This panel carries the control electronics on the front of a robot's tower, about 5 kg in all. Coordinates: across from its middle, then height above the floor.

It screws to two tube rails with M5 at (±165, 223) and (±165, 595.5). There is free height from 208 to 612. On its front:
- two mounting rails 380 long, at heights 285 and 425, M5 at 0 and ±160
- a camera bracket, M5 at (±22.5, 570)
- a circuit board centred on (122, 535), M3 standoffs on 140 x 90

Leads pass through grommets for 40 mm holes at (±175, 332), (±125, 332), (−125, 545) and (−70, 545). Push-in ties for 6.5 holes go at (−70, 495), (186, 385) and (186, 465).

Units are changed from the front only. Indoor, with light vibration; 200 a year.

The panel holds only 5 kg, but it is large and gets pushed whenever somebody plugs in a lead. I make it from 2 mm 5052 sheet, which bends well and needs no paint, and turn up a lip along each upright edge. The lips stand 14 above the face and stiffen it over its height.

The width is 410. Inside lips and bends that leaves about 11 mm beyond each end of the 380 rails. The height is 396.5, from 211 to 607.5, which clears the free space at top and bottom.

Since units are changed from the front, nothing may need a spanner behind. The rails and the camera bracket screw into M5 clinch nuts, whose 6.4 seats are drilled, and the board stands on pressed-in standoffs in 4.2 holes. The four mounting holes are plain 5.5 clearance. All the other openings are laser-cut in the flat.

CAD program (CadQuery, mm):

```python
"""Control plate."""

import cadquery as cq

SIDES = (1, -1)
CLEAR = {3: 3.4, 4: 4.5, 5: 5.5, 6: 6.6, 8: 9}  # clearance holes, ISO 273
CLINCH = {4: (5.4, 7.9, 2), 5: (6.4, 8.7, 2), 6: (8.7, 11, 4)}  # self-clinching nuts: hole, body, height
CLINCH_HOLE = {d: nut[0] for d, nut in CLINCH.items()}
BRIDGE_Z = 205
BRIDGE_T = 3
BRIDGE_TOP = BRIDGE_Z + BRIDGE_T
GROMMET_HOLE = 40
TUBE = 30
TOWER_TOP = 610.5
PLATE_SCREW_X = 165
LIGHT_SHEET, PLATE_W, PLATE_LIP = 2, 410, 14
PLATE_SCREW_Z = (BRIDGE_TOP + TUBE / 2, TOWER_TOP - TUBE / 2)
PLATE_SPAN = (BRIDGE_TOP + 3, TOWER_TOP - 3)
DIN_Z = (285, 425)
DIN_SCREWS = (-160, 0, 160)
BOARD_AT = (122, 535)
BOARD_PITCH = (140, 90)
STANDOFF_HOLE = 4.2
CONTROL_GROMMETS = [(-175, 332), (-125, 332), (125, 332), (175, 332), (-125, 545), (-70, 545)]
CAMERA_PITCH = 45
CAMERA_FOOT_Z = 570
PUSH_HOLE = 6.5
PLATE_TIES = [(-70, 495), (186, 385), (186, 465)]


def grid(pitch, at=(0, 0)):
    """The corners of a rectangle of holes."""
    return sorted({(at[0] + a * pitch[0] / 2, at[1] + b * pitch[1] / 2) for a in SIDES for b in SIDES})


def block(width, bottom, r):
    """A block over the plate's span, up to the top of the lips, with its long bottom edges rounded."""
    return (
        cq.Workplane("XY", origin=(0, PLATE_SPAN[0], bottom))
        .box(width, PLATE_SPAN[1] - PLATE_SPAN[0], PLATE_LIP - bottom, centered=(True, False, False))
        .edges("|Y and <Z")
        .fillet(r)
    )


RAIL_SCREWS, BOARD_SCREWS = [(x, z) for z in DIN_Z for x in DIN_SCREWS], grid(BOARD_PITCH, BOARD_AT)
CAMERA_FEET = grid((CAMERA_PITCH, 0), (0, CAMERA_FOOT_Z))

plate = (
    block(PLATE_W, -LIGHT_SHEET, 2 * LIGHT_SHEET)
    .cut(block(PLATE_W - 2 * LIGHT_SHEET, 0, LIGHT_SHEET))
    .copyWorkplane(cq.Workplane("XY"))
    .pushPoints([(s * PLATE_SCREW_X, z) for s in SIDES for z in PLATE_SCREW_Z])
    .hole(CLEAR[5], LIGHT_SHEET)
    .pushPoints(RAIL_SCREWS + CAMERA_FEET)
    .hole(CLINCH_HOLE[5], LIGHT_SHEET)
    .pushPoints(CONTROL_GROMMETS)
    .hole(GROMMET_HOLE, LIGHT_SHEET)
    .pushPoints(BOARD_SCREWS)
    .hole(STANDOFF_HOLE, LIGHT_SHEET)
    .pushPoints(PLATE_TIES)
    .hole(PUSH_HOLE, LIGHT_SHEET)
)

result = plate
```
